- Closes the top of a robot's column, carries the waist drive and is the floor of its grease room.
- Datum: waist axis; x forward.
- Below: a flange on the 300 mm square column, with M10 threads at (±132, ±132), (132, -72), (72, 132), (-132, 72), (-72, -132) and 8 mm dowels at (20, -134), (-40, 134).
- Motor, hung below at (-84, 0): pilot 95 x 5 mm, four M8 on a 130 circle at 45°. Its shaft comes up in a 45 mm sleeve.
- A turning 45 mm cable tube passes down the axis.
- Both are sealed with 45 x 62 x 8 lip seals.
- Above: a ring, 250 mm outside, that carries the reducer; a pointer on M5 screws at (147, -18) and (147, -42).
- Also welded on top: the waist's stop post, 45 x 30 mm and 80 high, its middle at (112, -112) and its 45 mm side square to the ray from the axis; a gauge pad, 22 x 80 mm and 20 high, at (141, 65).
- Load: 3,900 N m of tilt; in a crash, 33 kN sideways on the stop post's top edge.
- 150 a year.

The motor's place sets the thickness. From below I need a 6 mm pilot seat and then 8.5 mm for the seal. In a 20 mm lid that leaves a 5.5 mm lip above the seal, with a 47 mm hole round the sleeve. The tube's seal drops in from above, 8.5 deep, over a 48 mm hole.

The M8 threads are blind, 12 deep, so no grease creeps down them to the motor. The pointer's threads are blind as well.

In a crash the stop post brings 33 kN x 80 mm = 2,640 N m into the plate. About half goes to each side, through the 72 mm between ring and edge: 1,320,000 / (72 x 20² / 6) = 275 MPa, without the ring's help. S355 of this thickness yields at 345.

The plate is 310 mm square and covers the column with 5 mm to spare all round. It is S355, cut from 25 mm plate so that the underside can be milled down to 20, and the ring, the stop post and the gauge pad are welded on before anything is finished. Only then are the underside, the seats and the threads milled, so that the motor's axis stays true to the tube's. Machined first, the seats would move with the weld.

The model, in CadQuery:

```python
"""Lid."""

import math
import cadquery as cq


def sin(a):
    return math.sin(math.radians(a))


def cos(a):
    return math.cos(math.radians(a))


def polar(r, a):
    return r * cos(a), r * sin(a)


def bolt_circle(pcd, count, start=0):
    return [polar(pcd / 2, start + 360 * k / count) for k in range(count)]


def corners(x, y):
    return [(x, y), (-x, y), (-x, -y), (x, -y)]


def pinwheel(x, y):
    return [(x, y), (-y, x), (-x, -y), (y, -x)]


LEAD = 0.5
PITCH = {4: 0.7, 5: 0.8, 6: 1, 8: 1.25, 10: 1.5, 12: 1.75, 16: 2}
CLEAR = {4: 4.5, 5: 5.5, 6: 6.6, 8: 9, 10: 11, 12: 13.5}
LID_W = 310
LID_T = 20
LID_R = 10
LID_SCREWS, LID_DOWELS = corners(132, 132) + pinwheel(132, -72), [(20, -134), (-40, 134)]  # dowels
POINTER_AT = (128, -30)
POINTER_SCREWS = [(19, -12), (19, 12)]
MODULE = 1.5
PINION_TEETH = 26
GEAR_TEETH = 86
GEAR_CENTRES = MODULE * (PINION_TEETH + GEAR_TEETH) / 2
TUBE_D = 45
WAIST_MOTOR = {"pilot": 95, "pilot_h": 5, "pcd": 130, "bolt": 8}
SEAL_45 = {"d": 45, "outer": 62, "w": 8}


def top(z):
    return cq.Plane((0, 0, z), (1, 0, 0), (0, 0, 1))


def underside(z):
    return cq.Plane((0, 0, z), (1, 0, 0), (0, 0, -1))


def drill(body, face, points, d, depth):
    return body.cut(cq.Workplane(face).pushPoints(points).circle(d / 2).extrude(-depth))


def tap(body, face, points, d, depth):
    """A blind thread, its tap drill two pitches deeper."""
    body = drill(body, face, points, d, depth)
    return drill(body, face, points, round(d - PITCH[d], 1), depth + 2 * PITCH[d])


def seat(body, face, points, d, depth):
    """A fitted bore with its lead-in."""
    lead_in = cq.Solid.makeCone(d / 2 + LEAD, d / 2, LEAD, cq.Vector(0, 0, 0), cq.Vector(0, 0, -1))
    body = drill(body, face, points, d, depth)
    return body.cut(
        cq.Workplane(face)
        .pushPoints(points)
        .eachpoint(lambda loc: lead_in.moved(loc), useLocalCoordinates=True)
    )


def motor_holes(motor, x=0):
    return [(x + u, v) for u, v in bolt_circle(motor["pcd"], 4, 45)]


def pointer_screws():
    return [(POINTER_AT[0] + x, POINTER_AT[1] + y) for x, y in POINTER_SCREWS]


face, motor = top(LID_T), [(-GEAR_CENTRES, 0)]
lid = cq.Workplane("XY").rect(LID_W, LID_W).extrude(LID_T).edges("|Z").fillet(LID_R)
lid = drill(lid, face, LID_SCREWS, CLEAR[10], LID_T)
lid = drill(lid, face, LID_DOWELS, 8, LID_T)
lid = drill(lid, face, [(0, 0)], TUBE_D + 3, LID_T)
lid = seat(lid, face, [(0, 0)], SEAL_45["outer"], SEAL_45["w"] + LEAD)
lid = drill(lid, face, motor, SEAL_45["d"] + 2, LID_T)
lid = seat(lid, underside(0), motor, WAIST_MOTOR["pilot"], WAIST_MOTOR["pilot_h"] + 1)
lid = seat(lid, underside(WAIST_MOTOR["pilot_h"] + 1), motor, SEAL_45["outer"], SEAL_45["w"] + LEAD)
lid = tap(lid, underside(0), motor_holes(WAIST_MOTOR, -GEAR_CENTRES), WAIST_MOTOR["bolt"], 12)
lid = tap(lid, face, pointer_screws(), 5, 12)

result = lid
```
